Please design the closure for the outer end of a solenoid's pressure tube. It seals in tank oil at 160 bar, carries the nut that holds the coil, and guides a hand override pin.

Measure from its inner face, z = 0, outward:
- The mild steel tube, 20 mm outside and 16 mm inside, ends at z = 1.5 and is to be joined permanently and leak-tight.
- The coil, bore 20.2 mm, must slide on over this part.
- The coil nut has an M20 x 1 thread from z = 4 to 12.5, and beyond that a 16.4 mm hole.
- The override pin is 5.95 mm in diameter. Its 9 mm head rests on the inner face. Its O-ring groove lies at z = 14.5 to 16.5 and moves 5.7 mm inward when pushed. The pin ends at z = 18.

Yearly need: 40,000.

Pressure on the 16 mm bore pushes this plug out with 3.2 kN. I turn it from S235, the same steel as the tube, and laser weld the two through the 2 mm wall: 113 mm² at 28 MPa.

A 15.95 mm spigot, 1.5 mm long, centres it in the tube. Next comes a plain 20 mm land that makes a flush butt joint, then an 18.4 mm relief for the thread tool. The M20 x 1 thread runs from z = 5 to 11.5, within the nut's thread, and nothing exceeds 20 mm, so the coil passes.

Beyond the thread a 16 mm stub goes on to z = 18.5, because the pin's O-ring needs bore around it at rest. The reamed 6 mm hole covers the ring over its whole 5.7 mm of travel, and the pin's end stays 0.5 mm below the stub. A chamfer at the hole's inner mouth leads the O-ring in.

CAD program (FreeCAD, mm):

```python
"""End plug."""

import FreeCAD as App
import Part
from FreeCAD import Vector

EDGE = 0.4  # chamfer of turned edges
TUBE_D = 20
OVERRIDE_BORE = 6
END_L = 18.5
END_SPIGOT_D = 15.95
END_SPIGOT_L = 1.5
END_RELIEF_D, END_RELIEF_W, END_THREAD, END_STUB_D = 18.4, 2, (5, 11.5), 16
THREAD_LEAD = 0.7

# Half section as (radius, height), up the bore and back down the outside
section = [
    (OVERRIDE_BORE / 2 + EDGE, 0),
    (OVERRIDE_BORE / 2, EDGE),
    (OVERRIDE_BORE / 2, END_L),
    (END_STUB_D / 2 - EDGE, END_L),
    (END_STUB_D / 2, END_L - EDGE),
    (END_STUB_D / 2, END_THREAD[1]),
    (TUBE_D / 2 - THREAD_LEAD, END_THREAD[1]),
    (TUBE_D / 2, END_THREAD[1] - THREAD_LEAD),
    (TUBE_D / 2, END_THREAD[0]),
    (END_RELIEF_D / 2, END_THREAD[0]),
    (END_RELIEF_D / 2, END_THREAD[0] - END_RELIEF_W),
    (TUBE_D / 2, END_THREAD[0] - END_RELIEF_W),
    (TUBE_D / 2, END_SPIGOT_L),
    (END_SPIGOT_D / 2, END_SPIGOT_L),
    (END_SPIGOT_D / 2, EDGE),
    (END_SPIGOT_D / 2 - EDGE, 0),
]
points = [Vector(r, 0, z) for r, z in section]
profile = Part.Face(Part.makePolygon(points + points[:1]))
plug = profile.revolve(Vector(0, 0, 0), Vector(0, 0, 1), 360)

result = plug
Part.show(result)
```
